- Tail end of a spraying quadcopter's frame. It holds the battery, the power board and two folding arms.
- Coordinates: x aft from the tank's middle, y from the centreline, z from the ground (mm).
- Hinge pads at (163, ±117.5, 445), facing 26° aft of sideways, hole pattern turned 3°, forward edge up: four M5 on 24 × 30, two 3 mm dowels, a 22 mm lead hole.
- Thrust: 147 N up, 543 mm out from each pad.
- Rails 20 × 45 come in from the front at y = ±108 and end at x = 148.
- Battery: 92 × 160 × 138, 4.7 kg, centred on x = 136, base at z = 369. Its lower edges are bevelled 3 mm. It drops in from above onto two foam pads and must not go in reversed. Its aft face has an upright slot, 7 wide and 5 deep, at y = 40.
- Board: four M3 at x = 199 and 239, y = ±54, z = 372. Leads reach it from the battery's side, through two rubber seals, 16 × 49 × 3, that keep the rain out.
- Rain can enter round the battery, but must not stand there.
- Also fastened to it: rails (M4) and legs (M5) through the floor at y = ±108, latches for battery and tank, a cover, a lidar, two aerials, the front arms' clips, the power switch and a safety switch. The tank slides in along its front wall. The program has their places.
- Yearly need: 300.

The battery takes up the space between the hinges, so the arms' 147 × 0.543 = 80 N m has to cross behind it. One wall at x = 186 does this. It is 5.3 mm thick at its foot and stiffened by five buttresses.

Leads pass this wall through a window on each side, which leaves 80 mm of height above. Even without help from the outer skin, that strip sees only about 20 MPa. The windows run down through the floor, so the bay's sides drain there. Its middle can't: the four bearers under the battery run from wall to wall and would hold water up to 4.5 mm deep between them. So the floor has three 5 mm drain holes, one in each trough, at x = 125 and y = 0 and ±46, clear of the tank's latch and the lidar.

PA6-GF30, injection moulded as an open tub, gives walls, posts and guides in one shot. Holes across the pull are drilled in a jig. The floor is cored under the buttresses, where the plastic would be thick.

Sloped ridges lead the battery in and hold it with about 0.5 mm of play fore and aft at its foot. A key on the aft wall enters the battery's slot. A reversed battery's bevel slips past the key's top, but then it jams, over 100 mm too high: key and front ridges leave 90.4 mm for its 92.

The part in build123d (millimetres):

```python
"""Rear frame."""

from math import cos, hypot, radians, sin, tan
from build123d import *

FRONT_PAD, FRONT_SWEEP = (-185, 117, 395), 22.5
REAR_PAD, REAR_SWEEP = (163, 117.5, 445), 26
ARM_REACH, DIHEDRAL = 543, 2
REAR_HINGE_ROLL = 3  # lifts a folding rear arm over the front one
PROPELLER_HEADINGS = {"front left": 79, "front right": 50, "rear left": -61, "rear right": 5}
SPLIT = 28
PIN_Y = 32
ROOT_SCREWS = (24, 30)
LEAD_WAY = 22
ROOT_DOWELS = [(-15, 3), (15, 3)]
DOWEL_D = 3
FLOOR_Z, WALL, DRAFT, RIB_DRAFT, CORNER_R = 360, 3.5, 1, 0.5, 6
BAY_X, SIDE_Y = 84, 129
ROOM_R, ROOT_R, SHUT_OFF = 1.5, 1, 3  # radii between walls and at the roots of ribs and posts; the lean of edges where the mould's halves shut on each other
NOSE_X = -289
NOSE_Y = 83
NOSE_FLARE = 11
FRONT_RIM_Z = 428
TAIL_X, REAR_RIM_Z = 250, 490
RAIL_W = 20
RAIL_H = 45
RAIL_Y = 108
RAIL_END = 148
RAIL_PLAY = 0.3
RIB, BULKHEAD, FRONT_RIBS, CHEEK_Y, POST_D = 3, 4, (-153, -212), 92.5, 7
BAY_WALL, BAY_RIB_X, BUTTRESS, BUTTRESS_YS = 5.3, 186, 7.5, (-48, -24, 0, 24, 48)
BAY_CORE = (3, 3.5)  # cores the floor out where a buttress or the key meets the bay's wall
RAIL_WAYS, RAIL_WAY_Y = [(382, 14), (400, 19)], 107.5  # height and diameter; the upper one passes an XT60 plug
WINDOW_AT, WINDOW, WINDOW_TOP = (186, 90.5), (5.2, 10.5), 408  # lead way in the battery bay's rear wall, at its top; its foot drains the bay's sides
LIMITER_D = 8
TANK_GUIDES, TANK_GUIDE_Y = {-1: (76.8, 366, 398), 1: (78.4, 412, 466)}, 45  # for each frame end the crest's x and its two heights
INNER_FLOOR = FLOOR_Z + WALL
RAIL_TOP = INNER_FLOOR + RAIL_H
WEDGE = DRAFT + DIHEDRAL
COVER_WALL = 2
COVER_GRIP = 4
GASKET = 2.1
REAR_COVER_TOP = 508
FRONT_COVER_SCREWS = [(-292, 42, 490), (-225, 97.5, 462), (-124, 126, 438)]
REAR_COVER_SCREWS = [(122, 126.5, 494), (226, 84, 494)]
CLIP_X = 105
CLIP_REACH = 58
BRACKET_SCREWS = (-51, -63)
LEG_X = 114
LEG_SCREWS = 40
BATTERY = (92, 160, 138)
BATTERY_X = 136
BATTERY_Z = 369
BATTERY_PLAY = 0.4
BAY_GUIDE_Y = 68
BAY_KEY = (40, 4)
BAY_RIDGE = [(-1.2, 0), (4, 9)]  # half of a guide's section, from its crest into the wall
BEARER_YS = (33, 60)
BAY_DRAINS = [(125, -46), (125, 0), (125, 46)]  # one in each trough between the bearers, clear of the tank's latch and the lidar
LATCH_SCREWS = [(5.5, -13), (5.5, 13)]
BATTERY_LATCH_AT = (122, 87)
TANK_LATCH_X = 87
LATCH_STANDOFF = 70  # ties the latch to the frame
LATCH_POST_Z = REAR_COVER_TOP - COVER_WALL - LATCH_STANDOFF
LIDAR_X = 160
LIDAR_SCREWS = 96
AERIAL_AT = (156, 89)
SWITCH_X = 206
SWITCH_Z = 384
DECK_Z = 442
DECK_POST_Y = 54
BOARD_X = 219
BOARD_Z = 372
BOARD_SCREWS = (40, 108)
POWER_SWITCH_Z = 446
POWER_SWITCH_SCREWS = [(0, -20), (0, 20)]
PILOT_LAMP_D = 8
CLEAR = {3: 3.4, 4: 4.5, 5: 5.5}
HEADS = {3: (5.5, 2.5), 4: (7, 3), 5: (8.5, 4)}
INSERT_D, INSERT_HOLE = 4, 7
SUNK_HEAD = 8.96  # ISO 10642 M4
X = Vector(1, 0, 0)
Z = Vector(0, 0, 1)
CUT, COMMON = Mode.SUBTRACT, Mode.INTERSECT
SIDES = (-1, 1)


def slope(angle):
    return tan(radians(angle))


def corners(w, h, x=0, y=0):
    return [(x - w / 2, y - h / 2), (x + w / 2, y - h / 2), (x + w / 2, y + h / 2), (x - w / 2, y + h / 2)]


def both_sides(half):
    """The points of the side toward +y, then their mirror images."""
    return list(half) + [(p[0], -p[1], *p[2:]) for p in reversed(half) if p[1]]


def grown(points, by):
    """An anticlockwise polygon with its sides moved outward, all alike or each by its own amount."""
    by = by if isinstance(by, list) else [by] * len(points)
    lines = []
    for (x0, y0), (x1, y1), move in zip(points, points[1:] + points[:1], by):
        length = hypot(x1 - x0, y1 - y0)
        a, b = (y1 - y0) / length, (x0 - x1) / length
        lines.append((a, b, a * x0 + b * y0 + move))
    return [((c * e - f * b) / (a * e - d * b), (a * f - d * c) / (a * e - d * b)) for (a, b, c), (d, e, f) in zip(lines[-1:] + lines[:-1], lines)]


def outline(points, r=0, plane=Plane.XY):
    """A polygon with rounded corners, as a sketch on a plane."""
    if sum(a[0] * b[1] - b[0] * a[1] for a, b in zip(points, points[1:] + points[:1])) < 0:
        points = points[::-1]
    with BuildSketch(plane) as sketch:
        Polygon(*points, align=None)
        if r:
            fillet(sketch.vertices(), r)
    return sketch.sketch


def round_outline(d, plane):
    with BuildSketch(plane) as sketch:
        Circle(d / 2)
    return sketch.sketch


def prism(points, z0, z1, r=0, draft=0, mode=Mode.ADD, plane=Plane.XY):
    """Extrudes a polygon from z0 to z1; with draft it narrows on the way."""
    first = outline(points, r, plane.offset(z0))
    if not draft:
        return extrude(first, abs(z1 - z0), dir=plane.z_dir * (1 if z1 > z0 else -1), mode=mode)
    return loft([first, outline(grown(points, -abs(z1 - z0) * slope(draft)), r, plane.offset(z1))], ruled=True, mode=mode)


def boss(at, way, d, length, draft=0, mode=Mode.ADD):
    """A cylinder from a point, or from each of a list of points, along a direction; with draft it narrows on the way."""
    base = (Align.CENTER, Align.CENTER, Align.MIN)
    with Locations(*[Plane(point, z_dir=way) for point in (at if isinstance(at, list) else [at])]):
        if draft:
            Cone(d / 2, d / 2 - length * slope(draft), length, align=base, mode=mode)
        else:
            Cylinder(d / 2, length, align=base, mode=mode)


def level(points, z):
    return [(x, y, z) for x, y in points]


def hole(at, way, d, depth, draft=0):
    boss(at, way, d, depth, draft, CUT)


def inside_corners(builder, but=()):
    """The sharp hollow edges that the last feature has made, but for those of some faces."""
    new, normals, found = set(builder.edges(Select.NEW)) - {edge for face in but for edge in face.edges()}, {}, []
    for face in builder.faces():
        for edge in face.edges():
            if edge in new:
                normal = face.normal_at(edge @ 0.5)
                if normals.setdefault(edge, normal).cross(normal).dot(edge % 0.5) > 0.1:
                    found.append(edge)
    return found


def rounded_room(walls, low, high):
    """The room between two heights that planes enclose, with every corner rounded; the planes look into it."""
    with BuildPart() as room:
        prism(corners(800, 400), low + ROOM_R, high)
        for wall in walls:
            split(bisect_by=wall.offset(ROOM_R), keep=Keep.TOP)
        offset(amount=ROOM_R, kind=Kind.ARC)
    return room.part


def walls_between(low, high):
    """The planes from an anticlockwise polygon up to another; they look inward."""
    low, high = [Vector(point) for point in low], [Vector(point) for point in high]
    return [Plane(a, z_dir=(c - a).cross(b - a)) for a, b, c in zip(low, low[1:] + low[:1], high)]


def spot(place, x=0, y=0, z=0):
    return (place * Pos(x, y, z)).position


def heading(place, way):
    return spot(place, *way) - place.position


def standing(origin, x_dir, z_dir):
    return Plane(origin, x_dir, z_dir).location


class Arm:
    """Where one of the four arms stands. end: -1 in front, 1 behind; side: -1 left, 1 right."""

    def __init__(self, end, side):
        (x, y, z), sweep, roll = (FRONT_PAD, FRONT_SWEEP, 0) if end < 0 else (REAR_PAD, REAR_SWEEP, side * REAR_HINGE_ROLL)
        self.end, self.side, self.hand = end, side, end * side
        self.name = ("front" if end < 0 else "rear") + (" left" if side < 0 else " right")
        self.yaw = side * (90 - end * sweep)
        self.pad = Pos(x, side * y, z) * Rot(Z=self.yaw) * Rot(Y=DRAFT) * Rot(X=roll)
        self.root = self.pad * Rot(Y=-WEDGE)
        self.pod = self.root * Rot(X=-roll) * Pos(ARM_REACH, 0, 0)
        self.pivot = Pos(SPLIT, self.hand * PIN_Y, 0)
        self.socket = self.root * Rot(X=90 - 90 * self.hand)  # the same socket, turned over, serves the other hand
        self.link = self.socket * Pos(SPLIT, -PIN_Y, 0) * Rot(X=180)
        self.tube = "Arm tube" if end < 0 else self.name.capitalize() + " arm tube"
        self.propeller = PROPELLER_HEADINGS[self.name] - self.yaw
        wall_z = (REAR_PAD if end < 0 else FRONT_PAD)[2]
        low, high = 100, 130
        while high - low > 0.001:  # it folds until the tube lies in its clip
            self.fold = (low + high) / 2
            folded = self.root * self.pivot * Rot(Z=self.hand * self.fold) * self.pivot.inverse()
            along = heading(folded, X)
            seat = folded.position + along * ((-end * CLIP_X - folded.position.X) / along.X)
            outside = side * seat.Y > SIDE_Y + (seat.Z - wall_z) * slope(DRAFT) + CLIP_REACH / cos(radians(DRAFT))
            low, high = (self.fold, high) if outside else (low, self.fold)
        self.clip = standing(seat, (0, side * cos(radians(DRAFT)), -sin(radians(DRAFT))), X * self.hand)


ARMS = [Arm(end, side) for end in SIDES for side in SIDES]


def pad_side_x(pad, sweep, y):
    return pad[0] + (pad[1] - y) / slope(sweep) * (1 if pad[0] > 0 else -1)


FRONT_PLAN = both_sides([(-BAY_X, SIDE_Y), (pad_side_x(FRONT_PAD, FRONT_SWEEP, SIDE_Y), SIDE_Y), (pad_side_x(FRONT_PAD, FRONT_SWEEP, NOSE_Y), NOSE_Y), (NOSE_X, 0)])
FRONT_LEANS = [DRAFT, DRAFT, NOSE_FLARE, NOSE_FLARE, DRAFT, DRAFT, DRAFT]
REAR_PLAN = both_sides([(TAIL_X, REAR_PAD[1] - (TAIL_X - REAR_PAD[0]) * slope(REAR_SWEEP)), (pad_side_x(REAR_PAD, REAR_SWEEP, SIDE_Y), SIDE_Y), (BAY_X, SIDE_Y)])
SWITCH = Pos(*REAR_PAD) * Rot(Z=90 - REAR_SWEEP) * Rot(Y=DRAFT) * Pos(0, (REAR_PAD[0] - SWITCH_X) / cos(radians(REAR_SWEEP)), SWITCH_Z - REAR_PAD[2]) * Rot(Y=90)
TAIL_WALL = Pos(TAIL_X, 0, REAR_PAD[2]) * Rot(Y=DRAFT) * Pos(0, 0, POWER_SWITCH_Z - REAR_PAD[2]) * Rot(Y=90)
BATTERY_LATCH = Pos(*BATTERY_LATCH_AT, REAR_COVER_TOP) * Rot(Z=90)
TANK_LATCH = Pos(TANK_LATCH_X, 0, FLOOR_Z) * Rot(X=180)
LATCH_POSTS = [tuple(spot(BATTERY_LATCH, *screw))[:2] for screw in LATCH_SCREWS]


def frame_plan(end, z, inset=0):
    if end < 0:
        return grown(FRONT_PLAN, [(z - FRONT_PAD[2]) * slope(lean) - inset for lean in FRONT_LEANS])
    return grown(REAR_PLAN, (z - REAR_PAD[2]) * slope(DRAFT) - inset)


def tub(end, inset=0, mode=Mode.ADD, top=REAR_COVER_TOP):
    """The skin of a frame end, or what lies so far inside it."""
    return loft([outline(frame_plan(end, z, inset), CORNER_R - inset, Plane.XY.offset(z)) for z in (FLOOR_Z + inset, top)], ruled=True, mode=mode)


def flank(way, at, thickness):
    """The drafted side of a cross-wall that stands at x or y = at; way: where that side looks."""
    return Plane(Vector(at, at, INNER_FLOOR - 1) + way * thickness / 2, z_dir=way + Z * slope(RIB_DRAFT))


def frame_room(end, *flanks):
    """The room inside a frame end, or its share between cross-walls."""
    walls = walls_between(*[level(frame_plan(end, z, WALL), z) for z in (INNER_FLOOR, REAR_COVER_TOP)])
    return rounded_room([*walls, *flanks], INNER_FLOOR, REAR_COVER_TOP + 1)


def root_in(frame, ribs):
    """Joins ribs and posts to a frame end, and rounds their roots along floor and walls."""
    add(ribs)
    tops = [face for face in frame.faces().filter_by(GeomType.PLANE) if face.normal_at().Z > 0.9 and face.center().Z > INNER_FLOOR + 1]
    fillet(inside_corners(frame, but=tops), ROOT_R)


def rib(w, h, x, y, top):
    prism(corners(w, h, x, y), INNER_FLOOR - 1, top, draft=RIB_DRAFT)


def posts(points, top, d=POST_D):
    foot = INNER_FLOOR - 1
    for x, y in points:
        loft([round_outline(d + 2 * (top - z) * slope(RIB_DRAFT), Plane((x, y, z), (0, y, 0), Z)) for z in (foot, (foot + top) / 2, top)])


def insert_seats(end):
    """The tops of a frame end's posts, which take heat-set inserts."""
    inner = level(DECK_POSTS, DECK_Z) if end < 0 else level(corners(*BOARD_SCREWS, BOARD_X), BOARD_Z) + level(LATCH_POSTS, LATCH_POST_Z)
    return inner + [(x, y, seat - COVER_GRIP) for x, y, seat in both_sides(FRONT_COVER_SCREWS if end < 0 else REAR_COVER_SCREWS)]


def leg_screws(end):
    return [(end * LEG_X + dx * LEG_SCREWS / 2, side * RAIL_Y) for side in SIDES for dx in SIDES]


def rail_screws(end):
    return both_sides([(end * LEG_X, RAIL_Y)])


def guide_blanks(end, z):
    """The room of a frame end's two tank guides, from their crests up or down to z."""
    high = TANK_GUIDES[end][2]
    for side in SIDES:
        prism(corners(20, RIB, end * (BAY_X - 7), side * TANK_GUIDE_Y), high, z, draft=RIB_DRAFT if z < high else -SHUT_OFF)


def tank_guides(end):
    """Two ribs on the wall that faces the tank; they slope up to the rim, to lead it in."""
    (crest, low, high), rim = TANK_GUIDES[end], FRONT_RIM_Z if end < 0 else REAR_RIM_Z - GASKET
    section = [(BAY_X + 2, low - 4), (crest + (high - low) * slope(RIB_DRAFT), low), (crest, high), (BAY_X - 1, rim), (BAY_X + 2, rim)]
    with BuildPart() as guides:
        for z in (FLOOR_Z, rim):
            guide_blanks(end, z)
        prism([(end * x, z) for x, z in section], -SIDE_Y, SIDE_Y, mode=COMMON, plane=Plane.XZ)
    return guides.part


def rail_notches(end, mode):
    for side in SIDES:
        prism(corners(8, RAIL_W + 2 * RAIL_PLAY, end * (BAY_X + 4), side * RAIL_Y), INNER_FLOOR, REAR_COVER_TOP, 0, -SHUT_OFF, mode)


def tank_side(end):
    """What both frame ends have where the rails come in and the tank passes."""
    rail_notches(end, CUT)
    add(tank_guides(end))
    hole(level(leg_screws(end), FLOOR_Z), Z, LIMITER_D, WALL)
    hole(level(rail_screws(end), FLOOR_Z), Z, CLEAR[4], WALL)
    hole(level(rail_screws(end), FLOOR_Z), Z, SUNK_HEAD + 0.4, 3, 45)


def wall_holes(end):
    """What a jig drills through a frame end's walls: mouth, direction, diameter, depth."""
    holes = []
    for arm in ARMS:
        if arm.end == end:
            holes += [(spot(arm.root, 2, y, z), heading(arm.root, -X), CLEAR[5], 10) for y, z in corners(*ROOT_SCREWS)]
            holes += [(spot(arm.root, 2, y, z), heading(arm.root, -X), DOWEL_D, 10) for y, z in ROOT_DOWELS]
            holes += [(spot(arm.pad, 1), heading(arm.pad, -X), LEAD_WAY, 12)]
        else:
            holes += [(spot(arm.clip, 1 - CLIP_REACH, y), heading(arm.clip, -X), CLEAR[3], 7) for y in BRACKET_SCREWS]
    if end < 0:
        return holes + [(Vector(FRONT_RIBS[0] + RIB, side * RAIL_WAY_Y, z), -X, d, 12) for side in SIDES for z, d in RAIL_WAYS]
    holes += [(spot(TAIL_WALL, x, y, 1), heading(TAIL_WALL, -Z), CLEAR[3], 7) for x, y in POWER_SWITCH_SCREWS]
    return holes + [(spot(TAIL_WALL, z=1), heading(TAIL_WALL, -Z), PILOT_LAMP_D, 9), (spot(SWITCH, z=1), heading(SWITCH, -Z), 12.2, 9)]


DECK_POSTS = [(x, side * DECK_POST_Y) for x in FRONT_RIBS for side in SIDES]
BAY_CORES = [(BAY_RIB_X, y, FLOOR_Z) for y in (*BUTTRESS_YS, BAY_KEY[0])]


def bay_windows(mode):
    x, y = WINDOW_AT
    for side in SIDES:
        prism(corners(*WINDOW, x, side * y), WINDOW_TOP, FLOOR_Z - 1, 0, -SHUT_OFF, mode)


def bay_guides():
    """Ridges with sloped tops lead the battery in and hold it fore and aft; their flanks run out flat into the walls."""
    top, half = REAR_RIM_Z - GASKET, BATTERY[0] / 2 + BATTERY_PLAY
    with BuildPart() as guides:
        for end in SIDES:
            for side in SIDES:
                prism([(BATTERY_X + end * (half + x), side * BAY_GUIDE_Y - end * y) for x, y in both_sides(BAY_RIDGE)], INNER_FLOOR - 1, top - 6, draft=RIB_DRAFT)
        room = both_sides([(FLOOR_Z, half), (top - 14, half + (top - 14 - FLOOR_Z) * slope(RIB_DRAFT)), (top - 6, half + 3.5)])
        prism([(BATTERY_X + x, z) for z, x in room], -SIDE_Y, SIDE_Y, mode=CUT, plane=Plane.XZ)
    return guides.part


drilled = True

rim, guide_y = REAR_RIM_Z - GASKET, BATTERY[1] / 2 + 0.5 + RIB / 2
with BuildPart() as ribs:
    for y in BUTTRESS_YS:
        rib(BUTTRESS, BULKHEAD, BAY_RIB_X + BUTTRESS / 2, y, rim - GASKET)
    for side in SIDES:
        rib(RAIL_END - BAY_X - 12, RIB, (RAIL_END + BAY_X - 12) / 2, side * CHEEK_Y, RAIL_TOP)
        for x in (BAY_X + 9, BAY_RIB_X - 9):  # the battery's guides
            rib(18, RIB, x, side * guide_y, REAR_PAD[2])
        for y in BEARER_YS:  # and the bearers that catch it when its pads give
            rib(BAY_RIB_X - BAY_X, RIB, (BAY_RIB_X + BAY_X) / 2, side * y, BATTERY_Z - 1)
    y, depth = BAY_KEY
    rib(2 * depth, RIB + 1, BATTERY_X + BATTERY[0] / 2, y, rim - 6)  # a reversed battery jams between this key and the front ridges
    tub(1, WALL / 2, COMMON)
with BuildPart() as pillars:
    posts(LATCH_POSTS, LATCH_POST_Z, POST_D + 2)
    posts(corners(*BOARD_SCREWS, BOARD_X), BOARD_Z, POST_D + 1)
    for x, y, seat in REAR_COVER_SCREWS:
        posts(both_sides([(x, y)]), seat - COVER_GRIP)
    tub(1, 0.1, COMMON)
with BuildPart() as frame:
    tub(1, top=rim)
    add([frame_room(1, flank(X * side, BAY_RIB_X, BAY_WALL)) for side in SIDES], mode=CUT)  # the wall between them bears the arms' moment from hinge to hinge
    root_in(frame, ribs.part)
    root_in(frame, pillars.part)
    add(bay_guides())
    tank_side(1)
    hole(insert_seats(1), -Z, INSERT_D, INSERT_HOLE)
    bay_windows(CUT)
    hole(BAY_CORES, Z, *BAY_CORE, DRAFT)
    hole(level(BAY_DRAINS, FLOOR_Z), Z, 5, WALL)
    lip = frame_plan(1, REAR_RIM_Z)[2][0] + 1
    prism([(lip, rim), (lip + WALL, rim - 8), (lip + WALL, rim)], -guide_y, guide_y, mode=CUT, plane=Plane.XZ)  # the rim's lead-in
    hole(level(LATCH_POSTS, FLOOR_Z), Z, POST_D, LATCH_POST_Z - FLOOR_Z - INSERT_HOLE - 3, RIB_DRAFT)  # cores the latch's posts
    hole([spot(TANK_LATCH, *screw) for screw in LATCH_SCREWS], Z, CLEAR[3], WALL)
    hole([spot(TANK_LATCH, *screw, -WALL) for screw in LATCH_SCREWS], Z, HEADS[3][0] + 0.7, ROOM_R, -SHUT_OFF)  # flat seats for the heads
    hole([(x, y, REAR_RIM_Z) for x, y, _ in both_sides(REAR_COVER_SCREWS)], -Z, INSERT_D - 0.2, 34, RIB_DRAFT)  # cores the posts
    hole(level(both_sides([AERIAL_AT]), FLOOR_Z), Z, 6.5, WALL)  # SMA bulkhead
    hole(level(both_sides([(LIDAR_X, LIDAR_SCREWS / 2)]), FLOOR_Z), Z, CLEAR[3], WALL)
    for drilling in wall_holes(1) if drilled else []:
        hole(*drilling)

result = frame.part
```
